A bedside leg trainer stands on one long member that runs under the bed, where 150 mm of height is free; 120 are needed a year. From the column's axis at floor level (x forward, z up), it carries two column feet, 156 mm wide, at x ±104, with a lead rising between them; side feet, 126 mm wide and up to z 112, at x -178 and 578 against flanks at y ±122; and in each flank three 12 mm bushes, at x/z -160/96, -128/40 and 541/38. Two 5 mm foot levers at y ±62 swing up through its rear and need stops, cross-beams sweep through both flanks at x -234 to -197 up to z 70 and at x 611 to 630 up to z 65, two lock levers lie under its front as far as x 781, rising to about z 63, and the worst bending is 480 N m at the front column foot.

The member has to be long, low and open underneath, because the lock works inside it. It is one laser-cut blank of 1.5 mm mild steel, bent into an upturned trough 1,070 mm long, 244 wide and 107 deep, with its lower edge 20 mm off the floor.

At the front column foot the trough's section modulus is about 9,500 mm³, so 480 N m gives 50 MPa.

The nose slopes down at 30° and narrows to 136 mm, which still covers the lock levers. Its corners meet with a 0.4 mm gap, which widens to 1.7 mm where the flanks turn in and at the two upright edges of the tip, to be welded shut with filler.

The flanks are notched from below to z 80 and z 76 for the cross-beams. The notches have 8 mm corners. Slots 7 mm wide let the foot levers through, and their ends are the levers' stops. A 150 × 110 mm opening between the column feet passes the lead. The bush holes are reamed after bending.

The part in CadQuery (millimetres):

```python
"""Spine."""

import math
import cadquery as cq

SEAM = 0.4  # gap of a corner that is welded shut
SKIRT, SPINE_TOP, SPINE_HALF, SPINE_REAR, SPINE_T, BASE_R = 20, 127, 122, -278, 1.5, 3
NOSE_START, NOSE_TAPER, NOSE_END, NOSE_HALF, NOSE_ANGLE = 675, 710, 792, 68, 30
LOCK_AT = (-160, 96)
LOCK_BUSH = (10, 12, 7, 18)
LEVER_Y = 62
LEVER_W = 20
LEVER_KNEE = (-98, 22)
LEVER_SLOT = 7
SLOT_END = -156.3
ROCKER_AT = [(-128, 40), (541, 38)]
BEAM_NOTCHES = [((-236, -190), 80), ((604, 636), 76)]  # of the spine's walls, inside the feet


def cos(angle):
    return math.cos(math.radians(angle))


def tan(angle):
    return math.tan(math.radians(angle))


def sheet(at, corners, t):
    """A flat panel from the corners of its outer face."""
    return cq.Workplane(cq.Plane(at)).polyline(corners).close().extrude(-t)


def fold(panel, at, heading, width, angle, t, r):
    """A bend, away from the outer face, at an edge of a panel; with the outer plane of the flange, with y leaving the bend."""
    edge = panel * cq.Location((*at, 0), (0, 0, 1), heading - 90)
    bend = (
        cq.Workplane("XZ")
        .moveTo(0, -t / 2)
        .rect(width, t)
        .revolve(angle, (0, -t - r, 0), (-1, -t - r, 0))
    )
    flange = edge * cq.Location((0, 0, -t - r), (1, 0, 0), -angle) * cq.Location((0, 0, t + r))
    return cq.Workplane(obj=bend.val().moved(edge)), flange


NOSE_TURN = math.degrees(math.atan2(SPINE_HALF - NOSE_HALF, NOSE_END - NOSE_TAPER))

t, r = SPINE_T, BASE_R
back = t + r
half, depth = SPINE_HALF - back, SPINE_TOP - SKIRT - back
crest, toe, knee = (back * tan(a / 2) for a in (NOSE_ANGLE, 90 - NOSE_ANGLE, NOSE_TURN))
rear, front = SPINE_REAR + back, NOSE_START - crest
run = cos(NOSE_ANGLE)
slope, straight = (NOSE_END - NOSE_START) / run - crest - toe, (NOSE_TAPER - NOSE_START) / run - crest


def under(x):  # how far the nose's underside lies below the start of the side walls
    return (x - NOSE_START) * tan(NOSE_ANGLE) + t / run + SEAM - back


top = cq.Location((0, 0, SPINE_TOP))
spine = sheet(top, [(rear, -half), (front, -half), (front, half), (rear, half)], t)

# for the lead, between the column feet
lead = cq.Workplane("XY").box(150, 110, 4 * t).edges("|Z").fillet(25)
spine = spine.cut(lead.translate((0, 0, SPINE_TOP)))

bend, tail = fold(top, (rear, 0), 180, 2 * half, 90, t, r)
tail_half = SPINE_HALF - t - SEAM
spine = spine.union(bend).union(
    sheet(tail, [(-tail_half, 0), (tail_half, 0), (tail_half, depth), (-tail_half, depth)], t)
)

bend, nose = fold(top, (front, 0), 0, 2 * half, NOSE_ANGLE, t, r)
spine = spine.union(bend).union(
    sheet(
        nose,
        [
            (-SPINE_HALF, 0),
            (SPINE_HALF, 0),
            (SPINE_HALF, straight),
            (NOSE_HALF, slope),
            (-NOSE_HALF, slope),
            (-SPINE_HALF, straight),
        ],
        t,
    )
)

bend, tip = fold(nose, (0, slope), 90, 2 * NOSE_HALF, 90 - NOSE_ANGLE, t, r)
drop = SPINE_TOP - SKIRT - (NOSE_END - NOSE_START) * tan(NOSE_ANGLE) - toe
spine = spine.union(bend).union(
    sheet(tip, [(-NOSE_HALF, 0), (NOSE_HALF, 0), (NOSE_HALF, drop), (-NOSE_HALF, drop)], t)
)

# side wall and cheek, then their mirror image
middle, corner, cheek_top = (rear + front) / 2, NOSE_TAPER - knee, under(NOSE_TAPER + knee)
cheek = (NOSE_END - NOSE_TAPER - t - 1) / cos(NOSE_TURN) - knee
shoulder = NOSE_START - under(NOSE_START) / tan(NOSE_ANGLE)
edge = [(SPINE_REAR, 0), (shoulder, 0), (corner, cheek_top), (corner, depth), (SPINE_REAR, depth)]
side, wall = fold(top, (middle, half), 90, front - rear, 90, t, r)
side = side.union(sheet(wall, [(x - middle, y) for x, y in edge], t))

high = (depth - cheek_top) / 2
bend, flank = fold(wall, (corner - middle, depth - high), 0, 2 * high, NOSE_TURN, t, r)
side = side.union(bend).union(
    sheet(
        flank,
        [(-high, 0), (high, 0), (high - under(NOSE_END - t - 1) + cheek_top, cheek), (-high, cheek)],
        t,
    )
)
spine = spine.union(side).union(side.mirror("XZ"))

# bushes of the lock
spine = spine.cut(
    cq.Workplane("XZ")
    .pushPoints([LOCK_AT, *ROCKER_AT])
    .circle(LOCK_BUSH[1] / 2)
    .extrude(SPINE_HALF + 1, both=True)
)
for (x0, x1), high in BEAM_NOTCHES:
    spine = spine.cut(
        cq.Workplane("XZ")
        .moveTo((x0 + x1) / 2, high / 2)
        .rect(x1 - x0, high)
        .extrude(SPINE_HALF + 1, both=True)
        .edges("|Y")
        .fillet(8)
    )

# slots of the foot levers; their ends are the levers' stops
spine = spine.cut(
    cq.Workplane("XY", origin=(0, 0, SPINE_TOP))
    .pushPoints([((SPINE_REAR + SLOT_END) / 2, s * LEVER_Y) for s in (1, -1)])
    .rect(SLOT_END - SPINE_REAR, LEVER_SLOT)
    .extrude(LOCK_AT[1] + LEVER_KNEE[1] - LEVER_W / 2 - SPINE_TOP)
)

result = spine
```
